Each digit of an artificial hand is moved by a small gearmotor through a 22:1 right-angle gear stage. You have the driving member of that stage.

Datum: the point on its axis nearest the wheel's axis, z away from the motor. The bronze wheel has 22 right-hand teeth, module 0.6, pressure angle 20°, and its axis lies 10.1 mm off. Bronze bushes support you: the front one has a 3.07 mm bore from z = 3.43 to 6.9, the rear one a 4.07 mm bore from -3.43 to -8.7. Their inner faces, 4.4 mm across at the front and 5.4 mm at the rear, take the thrust. The motor's tang is 1.57 mm thick and 3 mm wide, and reaches from z = -8.6 to -6.5. Assembly is from the motor's side, through an 8.4 mm bore.

It turns in grease, at up to 440 rpm when unloaded, and takes up to 0.18 Nm at low speed. An overload puts 364 N along the axis. With the current off, the wheel must not drive it back. Yearly need: 750.

A 22:1 ratio on a 22-tooth wheel means a single-start worm. The centre distance leaves it 2 x (10.1 - 6.6) = 7 mm of pitch diameter, so the lead angle is 4.9°. That is shallow enough to lock, helped by friction on the plain end faces.

I turn it from 420 stainless, then harden and grind it, because it slides on bronze under load. The crest is 8.2 mm across and passes the 8.4 mm bore. Both ends taper to 5.4 mm shoulders, just under the 5.5 mm thread root, so the groove runs out cleanly and the shoulders become thrust faces. On the smaller bush face, 364 N is about 47 MPa.

The journals are 3 and 4 mm. Behind the rear one the shaft drops to 3.8 mm, so its slotted end doesn't rub in the bush. The slot is 1.6 mm wide and 2.1 mm deep: it takes the tang's twist and lets it float endwise.

CAD program (build123d, mm):

```python
"""Worm."""

import math
from build123d import *

MODULE = 0.6
PRESSURE_ANGLE = 20
BACKLASH = 0.02
WORM_D = 7
LEAD = math.pi * MODULE
WORM_HALF, WORM_SHOULDER_D, WORM_TAPER = 3.4, 5.4, 0.7
FRONT_JOURNAL, REAR_JOURNAL, WORM_TAIL = (3, 6), (4, -6.3), (3.8, -8.5)  # diameter, and where it ends
WORM_SLOT_W, WORM_SLOT_DEPTH = 1.6, 2.1


def rounded(points, radii, wall=0):
    """A closed wire through the points, each corner rounded by its radius, drawn in by wall."""
    corners = []
    for k, (here, r) in enumerate(zip(points, radii)):
        back, on = ((points[(k + step) % len(points)] - here).normalized() for step in (-1, 1))
        half, inward = math.acos(back.dot(on)) / 2, (back + on).normalized()
        if wall:
            here, r = here + inward * (wall / math.sin(half)), max(r - wall, 0.6)
        corners.append((here + back * (r / math.tan(half)), here + inward * (r / math.sin(half) - r), here + on * (r / math.tan(half)), r))
    edges = []
    for (start, middle, end, r), after in zip(corners, corners[1:] + corners[:1]):
        edges += [Edge.make_three_point_arc(start, middle, end)] if r else []
        edges.append(Edge.make_line(end, after[0]))
    return Wire(edges)


def outline(*corners):
    """A face through corners (x, y) or (x, y, radius)."""
    area = sum(a[0] * b[1] - a[1] * b[0] for a, b in zip(corners, corners[1:] + corners[:1]))
    corners = corners if area > 0 else corners[::-1]
    return Face(rounded([Vector(*c[:2]) for c in corners], [c[2] if len(c) > 2 else 0 for c in corners]))


def turned(*profile, axis=Axis.X, mode=Mode.ADD):
    """Revolves a profile of (place along the axis, diameter) about X or Z."""
    plane = Plane.XY if axis == Axis.X else Plane.ZX
    return revolve(plane * outline(*[(along, d / 2, *r) for along, d, *r in profile]), axis, mode=mode)


def worm_groove():
    """The groove's width at its root, and its radii at root and crest."""
    root, crest = WORM_D / 2 - 1.25 * MODULE, WORM_D / 2 + MODULE
    return LEAD / 2 + BACKLASH - 2.5 * MODULE * math.tan(math.radians(PRESSURE_ANGLE)), root, crest


width, root, crest = worm_groove()
(front_d, front), (rear_d, rear), (tail_d, tail) = FRONT_JOURNAL, REAR_JOURNAL, WORM_TAIL
half = [(WORM_HALF, WORM_SHOULDER_D), (WORM_HALF - WORM_TAPER, 2 * crest)]
rim = crest + 0.1
mouth = width + 2 * (rim - root) * math.tan(math.radians(PRESSURE_ANGLE))
groove = Plane.XZ * outline((root, -width / 2), (rim, -mouth / 2), (rim, mouth / 2), (root, width / 2))
turn = Solid.sweep(groove, Edge.make_helix(LEAD, LEAD, WORM_D / 2), is_frenet=True)
with BuildPart() as worm:  # both shoulders are thrust faces
    turned((front, 0), (front, front_d - 0.6), (front - 0.3, front_d), (WORM_HALF, front_d), *half, *[(-z, d) for z, d in half[::-1]], (-WORM_HALF, rear_d),
           (rear, rear_d), (rear - 0.1, tail_d), (tail + 0.2, tail_d), (tail, tail_d - 0.4), (tail, 0), axis=Axis.Z)
    for k in range(-3, 3):
        add(Pos(0, 0, k * LEAD) * turn, mode=Mode.SUBTRACT)
    with Locations((0, 0, tail)):  # takes the tang of the gearmotor's shaft
        Box(WORM_D, WORM_SLOT_W, 2 * WORM_SLOT_DEPTH, mode=Mode.SUBTRACT)

result = worm.part
```
